- Links the shoulder stub to the forearm on the right side of a drawing toy.
- Datum: the shoulder's vertical axis; x outward, y to the rear, z above the table.
- Stub: its socket is centred on (40.1, 12.6), open below, roof at z 67. It takes a squared end 11.5 x 10.2, turned 3° rearward. A 6 mm peg hangs from the roof to z 62.1, with a pilot for a 2.2 mm screw from below.
- Forearm: turns about (67.3, −40.4), below this part. Its thrust ring, 15 across, is at z 60; inside it a sleeve 8.6 across rises to z 64.2, bored 5.3 at z 58.5 and slightly wider upward. A sprung 2.2 mm screw with a 7 mm flange seats at z 55.5.
- The robot's flank is at x 13.5 and its front at y −66.5; the arm swings 72° forward from here and must clear its rounded corner.
- Loads: 0.11 N m of drive; a child's pull of 67 N at the elbow.
- 60,000 a year.

A straight link would strike the robot's corner as the arm swings forward, so this one hooks: out from the socket, round a 23.5 mm bend and back to the elbow. The price is bending. A 67 N pull away from the shoulder acts 39.7 mm from the bend, and with a section modulus of about 85 mm³ that gives 31 MPa. The curve and the direct pull raise it to about 37 MPa on the inside of the bend, just below yield for ABS, about 40 MPa.

A pull straight up passes it. At the end of the bend its lever is 35.2 mm and the section modulus that way only 39 mm³, which gives about 60 MPa before any twist: in ABS, the arm would miss the child's pull by half. It is therefore moulded in nylon 6 with 30% glass, which bears about 100 MPa even when moist. The same pull twists the arm with up to 3.6 N m (67 N × 54.4 mm) where it leaves the socket, which the 60 MPa leaves out. So the arm in nylon, the socket and its one screw must all be tried with this pull.

In nylon the arm weighs 6.9 g, 1.6 g more than in ABS. The mould allows for the nylon's shrinkage and for its swelling in moist air, so that the squared end still fits the socket. The elbow is greased, since the glass in the peg would otherwise wear the forearm's sleeve.

The link is 10 mm wide and 7 high, moulded with three-cornered cells cored from below. They leave a 2 mm roof and a zig-zag rib, which resists twist better than an open channel.

The squared end carries the drive torque on its flanks, and an eye in it fits the stub's peg, so one screw is enough for the drive; whether it holds against the child's pull must be tried. At the elbow a 5 mm peg hangs 9.5 mm from the roof of a 19 mm boss and runs in the forearm's sleeve. The boss is hollowed round the peg to make room for that sleeve, and its rim rests on the thrust ring.

CAD program (CadQuery, mm):

```python
"""Right upper arm, of nylon 6 with 30% glass, about the shoulder's axis, with z = 0 on the table. It is drawn as a left arm and mirrored at the end, so outward is -x."""

import math
import cadquery as cq

WALL = 2
DRAFT = 0.7  # on walls that look upright
PILOT_S = 1.75
CLEAR_S = 2.5
UPPER_ARM = 78.5
HOME = 31
ARM_Z, LINK_H, LINK_GAP = 60, 7, 0.2
LINK_TOP_R, LINK_FOOT_R = 2.7, 2
LINK_SIDE, TRUSS_PITCH, TRUSS_RIB = 2.35, 7, 2.3  # wall beside the cells under a link, their pitch, and the rib's share of it
HOOK_W = 10
ELBOW_D = 19
STUB_L = 42
STUB_ANGLE = 17.5
HOOK_ANGLE, HOOK_RUN, HOOK_R, HOOK_TURN = 3, 7.5, 23.5, 62
PEG_D = 5
THRUST_D = 15
ELBOW_SEAT = 2.7
TENON_L, TENON_BACK, TENON_R, EYE_D, EYE_SEAT = 11.5, 5.5, 1.5, 6, 2.1  # the upper arm's end in the stub, and the eye for the stub's peg


def polar(length, angle):
    return cq.Vector(length * math.cos(math.radians(angle)), length * math.sin(math.radians(angle)), 0)


REACH = polar(UPPER_ARM, -HOME)  # shoulder to elbow
COUPLING = polar(STUB_L, STUB_ANGLE)  # shoulder to coupling
BEND_START = COUPLING + polar(HOOK_RUN, HOOK_ANGLE)
BEND_END = BEND_START + polar(2 * HOOK_R * math.sin(math.radians(HOOK_TURN / 2)), HOOK_ANGLE - HOOK_TURN / 2)


def lean(height, draft=DRAFT):
    return abs(height) * math.tan(math.radians(draft))


def contour(start, heading, steps):
    """A smooth profile in the XZ plane: each step is a length, or (radius, degrees) to the left."""
    way = lambda a: cq.Vector(math.cos(math.radians(a)), 0, math.sin(math.radians(a)))
    at, edges = cq.Vector(start[0], 0, start[1]), []
    for step in steps:
        if isinstance(step, tuple):
            radius, turn = step
            centre = at + way(heading + 90) * radius
            middle, end = (centre + way(heading - 90 + turn * k) * radius for k in (0.5, 1))
            edges.append(cq.Edge.makeThreePointArc(at, middle, end))
            heading += turn
        else:
            end = at + way(heading) * step
            edges.append(cq.Edge.makeLine(at, end))
        at = end
    return edges


def swept(plan, profile):
    """The solid that a profile (x outward from the outline, z up) gives when it runs round a smooth plan of lines and arcs."""
    first, last = profile[0].positionAt(0), profile[-1].positionAt(1)
    heel = cq.Vector(min(first.x, last.x) - 0.3, 0, first.z)  # closes the profile, inside the solid
    section = cq.Face.makeFromWires(cq.Wire.assembleEdges([*profile, cq.Edge.makeLine(last, heel), cq.Edge.makeLine(heel, first)]))
    up, bands = cq.Vector(0, 0, 1), [[] for _ in profile]
    for edge in plan.outerWire().Edges():
        beside = edge.positionAt(0.5) + edge.tangentAt(0.5).cross(up) * 0.05
        side = -1 if plan.distance(cq.Vertex.makeVertex(*beside.toTuple())) < 1e-6 else 1
        place = lambda t: cq.Location(cq.Plane(edge.positionAt(t), edge.tangentAt(t).cross(up) * side, up))
        start = edge.positionAt(0)
        if edge.geomType() == "LINE":
            piece = cq.Solid.extrudeLinear(section.moved(place(0)), edge.positionAt(1) - start)
        else:
            centre = edge.arcCenter()
            axis = (start - centre).cross(edge.tangentAt(0))
            angle = math.degrees(edge.Length() / edge.radius())
            piece = cq.Solid.revolve(section.moved(place(0)), angle, centre, centre + axis)
        for band, part in zip(bands, profile):
            middle = cq.Vertex.makeVertex(*part.moved(place(0.5)).positionAt(0.5).toTuple())
            band.append(min(piece.Faces(), key=lambda face: face.distance(middle)))
    caps = []
    for band, z in ((bands[0], first.z), (bands[-1], last.z)):
        rim = [min(face.Edges(), key=lambda e: abs(e.positionAt(0.5).z - z)) for face in band]
        caps.append(cq.Face.makeFromWires(cq.Wire.assembleEdges(rim)))
    return cq.Solid.makeSolid(cq.Shell.makeShell([*caps, *(face for band in bands for face in band)])).fix()


def post(at, root, tip, d, draft=DRAFT):
    """A drafted boss or core pin along z; d is its diameter at the tip."""
    base, way = cq.Vector(at.x, at.y, root), cq.Vector(0, 0, math.copysign(1, tip - root))
    if not draft:
        return cq.Solid.makeCylinder(d / 2, abs(tip - root), base, way)
    return cq.Solid.makeCone(d / 2 + lean(tip - root, draft), d / 2, abs(tip - root), base, way)


def pilot(at, mouth, end, d):
    """A drafted hole for a thread-forming screw, with a lead-in; d is its diameter half way down."""
    half = lean(end - mouth, 0.6)
    lead = post(at, mouth, mouth + math.copysign(0.3, end - mouth), d + half - 0.1, 45)
    return cq.Workplane(obj=post(at, mouth, end, d - half, 0.6)).union(lead)


def drafted(plan, root, tip, draft=DRAFT):
    """A smooth plan, true at the root, drawn along z; it narrows toward the tip."""
    ends = sorted([(root, 0), (tip, -lean(tip - root, draft))])
    return swept(plan, [cq.Edge.makeLine(*(cq.Vector(x, 0, z) for z, x in ends))])


def rounded(points, corner):
    plan = cq.Face.makeFromWires(cq.Wire.makePolygon(points, close=True))
    return plan.fillet2D(corner, plan.Vertices())


def link(plan, foot, height=LINK_H):
    """A link with rounded edges, widest where its lower rounding ends."""
    flank = height - LINK_FOOT_R - LINK_TOP_R
    return swept(plan, contour((-LINK_FOOT_R, foot), 0, [(LINK_FOOT_R, 91), flank, (LINK_TOP_R, 89)]))


def hook_path():
    """The middle line of the left upper arm, from the coupling to the elbow, about the shoulder."""
    return (
        cq.Workplane()
        .moveTo(COUPLING.x, COUPLING.y)
        .lineTo(BEND_START.x, BEND_START.y)
        .tangentArcPoint(BEND_END, relative=False)
        .tangentArcPoint(REACH, relative=False)
        .wire()
        .val()
    )


def hook_plan():
    """The plan of the upper arm along its path, blended into its elbow boss."""
    inward = polar(1, HOOK_ANGLE - HOOK_TURN - 90)
    chord = REACH - BEND_END
    radius = chord.dot(chord) / (2 * chord.dot(inward))  # of the path's last arc
    centre = BEND_END + inward * radius

    def blend(side):
        """Where a fillet of 2 leaves the flank, and where it meets the boss; side: 1 outside the bend, -1 inside."""
        near, far = ELBOW_D / 2 + 2, radius + side * (HOOK_W / 2 + 2)
        angle = math.degrees(math.acos((radius**2 + near**2 - far**2) / (2 * radius * near)))
        back = centre - REACH
        middle = REACH + polar(near, math.degrees(math.atan2(back.y, back.x)) - angle)
        flank = centre + (middle - centre) * ((radius + side * HOOK_W / 2) / far)
        return flank, REACH + (middle - REACH) * (ELBOW_D / 2 / near)

    aside = polar(HOOK_W / 2, HOOK_ANGLE + 90)
    aside_end = polar(HOOK_W / 2, HOOK_ANGLE - HOOK_TURN + 90)
    (outer_flank, outer_boss), (inner_flank, inner_boss) = blend(1), blend(-1)
    first, second = COUPLING + aside, BEND_START + aside
    last = COUPLING - aside
    outline = cq.Workplane().moveTo(first.x, first.y).lineTo(second.x, second.y)
    for point in (BEND_END + aside_end, outer_flank, outer_boss, inner_boss, inner_flank, BEND_END - aside_end, BEND_START - aside):
        outline = outline.tangentArcPoint(point, relative=False)
    outline = outline.lineTo(last.x, last.y).tangentArcPoint(first, relative=False)
    return cq.Face.makeFromWires(outline.wire().val())


def truss(path, width, start, end, foot, height=LINK_H):
    """Three-cornered cells cored into a link's underside, between two lengths along its path; the zig-zag rib between them resists twist."""
    count = round((end - start) / TRUSS_PITCH)
    pitch, half, cells = (end - start) / count, width / 2 - LINK_SIDE, []
    total = path.Length()
    at = lambda length, aside: path.positionAt(length / total) + cq.Vector(0, 0, 1).cross(path.tangentAt(length / total)) * aside
    for k in range(1, count):
        side, middle, reach = (-1) ** k, start + k * pitch, pitch - TRUSS_RIB
        cell = rounded([at(middle - side * reach, -side * half), at(middle + side * reach, -side * half), at(middle, side * half)], 0.7)
        cells.append(drafted(cell, foot, foot + height - WALL, 1))
    return cells


def peg_side(at, foot):
    """The upper boss of an elbow: what is cored out, the peg, and the screw's hole."""
    roof, end = foot + LINK_H - WALL, foot - LINK_GAP - LINK_H + ELBOW_SEAT
    peg = cq.Workplane(obj=post(at, roof, end + 0.3, PEG_D, 0.55)).union(post(at, end + 0.3, end, PEG_D - 0.6, 45))
    return post(at, foot, roof, THRUST_D - 2.2, 1), peg, pilot(at, end, roof, PILOT_S)


def tenon(side):
    """The squared end of the upper arm, about the coupling; side: its flank, as (outward, z)."""
    x0, x1, y = -TENON_BACK, TENON_L - TENON_BACK, (HOOK_W + 0.2) / 2
    plan = rounded([cq.Vector(x0, -y, 0), cq.Vector(x1, -y, 0), cq.Vector(x1, y, 0), cq.Vector(x0, y, 0)], TENON_R)
    return swept(plan, [cq.Edge.makeLine(cq.Vector(a, 0, low), cq.Vector(b, 0, high)) for (a, low), (b, high) in zip(side, side[1:])])


def coupling_tenon():
    """About the shoulder: its flanks carry the torque close under the roof of the stub's boss, against which the screw draws it."""
    top, waist = ARM_Z + LINK_H, ARM_Z + LINK_FOOT_R
    end = tenon([(0, ARM_Z), (0, waist), (-lean(top - 0.4 - waist, 1), top - 0.4), (-0.5, top)])
    return end.rotate(cq.Vector(0, 0, 0), cq.Vector(0, 0, 1), HOOK_ANGLE).translate(COUPLING)


def hook_cells():
    path = hook_path()
    return truss(path, HOOK_W, 3.5, path.Length() - 6, ARM_Z)


def upper_arm(elbow):
    room, boss, hole = elbow(REACH, ARM_Z)
    arm = cq.Workplane(obj=link(hook_plan(), ARM_Z)).union(coupling_tenon())
    for core in (room, *hook_cells()):  # underside
        arm = arm.cut(core)
    return (
        arm.union(boss)
        .cut(hole)
        .cut(post(COUPLING, ARM_Z + LINK_H, ARM_Z + EYE_SEAT, EYE_D + 0.1))
        .cut(post(COUPLING, ARM_Z, ARM_Z + LINK_H, CLEAR_S, 0))
    )


part = upper_arm(peg_side)

result = part.mirror("YZ")
```
